Crews refill a floor robot's ink tank through a 130 × 72 mm opening in the sloping front of its cover. Please design the lid over that opening. It comes off by hand several times a day, with gloves and without tools, and must not slide when the robot is knocked.

The slope rises at 58 degrees from the horizontal and is 108 mm long. Measured up it from its lower edge, with y from the middle: the opening's centre is at 52; four magnets of 10 × 3 mm lie flush at y ±116, at 26 and 76; two holes of 6.5 mm go through the 3 mm wall at y ±116, at 51. Stay within y ±160, no more than 3 mm ahead of the slope's lower edge, and below its upper edge. Indoors, dusty. 120 a year.

The lid must locate, hold and let go, all by hand. I split the jobs: two pegs take the sideways knocks and four magnets only keep it closed. The pegs are 5.8 mm in the 6.5 mm holes, straight for the wall's 3 mm and then tapered for 2 mm so they find their way in.

The shape is a hollow wedge 276 mm wide, with an upright front and a level top, on 2.5 mm walls. Inside, bosses of 15 mm hold the magnets in pockets 3 mm deep, face to face with those in the cover. A 6 mm rib joins each pair of bosses and carries the peg.

A notch of 50 × 20 mm in one end takes two gloved fingertips. They peel the lid from that end, so the magnets let go in turn. With gloves on, two large fingertips need about 44 × 18 mm; a notch of 40 × 14 mm, enough for bare ones, would be 4 mm too narrow and 4 mm too low. Its corners are rounded to 10 mm, which leaves about 5 mm of the end wall towards the front and the top. Printing it from PA12 powder needs no tool and makes bosses, ribs and pegs in one piece; it is then sanded and painted.

CAD program (build123d, mm):

```python
"""Hood. Lifts off its magnets for filling the ink tank.

The origin is on the floor under the middle of the robot's axle, with z up. NOSE_SLOPE starts at the middle of the slope's lower edge, and its y runs up the slope.
"""

import math
from build123d import *

NOSE_X = -136
DECK_Z = 274
SEAM_NOSE_Z = 166
BROW = 16  # height of the cover's upright band below the slope
DECK_NOSE_X = -79
WALL = 3  # of the cover, which the pegs go through
DRAFT = 1  # degrees by which the upright band leans back
HOOD_HALF_W, HOOD_TOP_Z, HOOD_FOOT_Z, HOOD_R = 138, 266, 186, 4
HOOD_WALL = 2.5
HATCH_L = 72
MAGNET_D, MAGNET_T = 10, 3
HOOD_MAGNETS = [(s * 116, up) for s in (-1, 1) for up in (26, 76)]
HOOD_PEGS, PEG_D = [(s * 116, 51) for s in (-1, 1)], 6
NOTCH_UP, NOTCH_L, NOTCH_H, NOTCH_R = 60, 50, 20, 10  # for two large fingertips in gloves
UP, DOWN = (Align.CENTER, Align.CENTER, Align.MIN), (Align.CENTER, Align.CENTER, Align.MAX)
LEAN = math.tan(math.radians(DRAFT))
NOSE_BROW = (NOSE_X + BROW * LEAN, SEAM_NOSE_Z + BROW)
NOSE_SLOPE = Plane((NOSE_BROW[0], 0, NOSE_BROW[1]), x_dir=(0, -1, 0), z_dir=(NOSE_BROW[1] - DECK_Z, 0, DECK_NOSE_X - NOSE_BROW[0]))

with BuildPart() as envelope:
    with Locations((NOSE_X, 0, HOOD_FOOT_Z)):
        Box(DECK_NOSE_X - NOSE_X, 2 * HOOD_HALF_W, HOOD_TOP_Z - HOOD_FOOT_Z, align=(Align.MIN, Align.CENTER, Align.MIN))
    fillet([e for e in envelope.edges() if e.center().Z > HOOD_FOOT_Z and e.center().X < DECK_NOSE_X], HOOD_R)
with BuildPart() as hood:
    add(envelope.part)
    offset(amount=-HOOD_WALL, openings=hood.faces().sort_by(Axis.X)[-1])
    # Bosses for magnets and pegs
    with BuildSketch(NOSE_SLOPE):
        with Locations(*HOOD_MAGNETS):
            Circle(MAGNET_D / 2 + HOOD_WALL)
        with Locations(HOOD_PEGS[0], HOOD_PEGS[1]):
            Rectangle(PEG_D, HOOD_MAGNETS[1][1] - HOOD_MAGNETS[0][1])
    extrude(amount=HATCH_L)
    add(envelope.part, mode=Mode.INTERSECT)
    split(bisect_by=NOSE_SLOPE, keep=Keep.TOP)
    with Locations(NOSE_SLOPE):
        with Locations(*HOOD_MAGNETS):
            Cylinder(MAGNET_D / 2 + 0.1, MAGNET_T, align=UP, mode=Mode.SUBTRACT)
        with Locations(*HOOD_PEGS):
            Cylinder(PEG_D / 2 - 0.1, WALL, align=DOWN)
        with Locations(*[(x, y, -WALL) for x, y in HOOD_PEGS]):
            Cone(PEG_D / 2 - 1.1, PEG_D / 2 - 0.1, 2, align=DOWN)
    # Notch in the end at +y, by which two fingers peel it off
    with BuildSketch(Plane(NOSE_SLOPE.from_local_coords((-HOOD_HALF_W, NOTCH_UP)), x_dir=NOSE_SLOPE.y_dir, z_dir=(0, -1, 0))):
        RectangleRounded(NOTCH_L, 2 * NOTCH_H, NOTCH_R)
    extrude(amount=HOOD_WALL, mode=Mode.SUBTRACT)

result = hood.part
```
